A cover is needed for the gearbox in a robot's wheel. It turns with the wheel and keeps the grease in for life. Take the ring gear's outer face as zero, and measure outward.

The ring gear is 99.9 mm across and has twelve holes on a 90 mm circle. Six are 4.5 mm clearance holes for M4 screws into the hub behind. Between them are six M4 threads, for the screws that hold the tyre's rim. An O-ring of 80 x 1.5 mm lies in a groove in the ring's face, 80 to 84 mm across. The hub surrounds the cover with a 100 mm bore up to 4 mm.

Inside, the fixed pins' heads reach 2.2 mm, out to a radius of 28 mm, and a screw head in the middle reaches 2.75 mm. The tyre rim's flange, with a 78 mm bore, lies flat against the cover at 6 mm. The rim must come off without opening the gearbox.

Two separate sets of screws are what keep the gearbox shut when the tyre is changed. Six M4 screws hold the cap and ring gear to the hub. Their heads lie in counterbores 8 mm wide and 4 mm deep, flush with the outer face, so the tyre's flange lies flat over them. Six plain 4.5 mm holes between them let the rim's own screws through to the ring gear.

The cap is a disc of 99.8 mm, which drops into the hub's bore, and is 6 mm thick to meet the flange. A recess 76 mm wide and 3.5 mm deep clears the pins by 1.3 mm and the middle screw by 0.75 mm, and leaves a 2.5 mm wall. The flat ring outside the recess covers the O-ring's whole groove. Under each sunk head 2 mm of metal remain.

It is turned from a sawn 6061 disc, so the sealing face is cut flat. The holes are milled. Paint goes only on the middle of the outer face, the 78 mm circle that shows inside the tyre's flange. All else is masked: paint under the screw heads or between the clamped faces would creep and let these short screws go slack, and the O-ring seals on the cut metal.

The model, in FreeCAD:

```python
"""Hub cap."""

import math
import FreeCAD as App
import Part
from FreeCAD import Vector

RING_D = 100
RING_PCD = 90
CAP_T = 6
CAP_D, CAP_ROOM, CAP_ROOM_DEEP, CAP_SINK = RING_D - 0.2, 76, 3.5, 4
CLEAR = {3: 3.4, 4: 4.5, 5: 5.5, 6: 6.6}


def polar(r, angle):
    return r * math.cos(math.radians(angle)), r * math.sin(math.radians(angle))


def half_section(points):
    """The outline (radius, z) of a turned piece."""
    corners = [Vector(r, 0, z) for r, z in points]
    return Part.Face(Part.makePolygon(corners + corners[:1]))


RING_SCREWS = [polar(RING_PCD / 2, 60 * k) for k in range(6)]
WHEEL_SCREWS = [polar(RING_PCD / 2, 30 + 60 * k) for k in range(6)]
CAP_PROFILE = [(0, CAP_ROOM_DEEP), (CAP_ROOM / 2, CAP_ROOM_DEEP), (CAP_ROOM / 2, 0), (CAP_D / 2 - 0.5, 0), (CAP_D / 2, 0.5), (CAP_D / 2, CAP_T - 0.3), (CAP_D / 2 - 0.3, CAP_T), (0, CAP_T)]

cap = half_section(CAP_PROFILE).revolve(Vector(0, 0, 0), Vector(0, 0, 1), 360)

holes = []
for x, y in RING_SCREWS + WHEEL_SCREWS:
    holes.append(Part.makeCylinder(CLEAR[4] / 2, CAP_T + 2, Vector(x, y, -1)))
sinks = [Part.makeCylinder(4, CAP_SINK + 1, Vector(x, y, CAP_T - CAP_SINK)) for x, y in RING_SCREWS]

result = cap.cut(holes).cut(sinks)
Part.show(result)
```
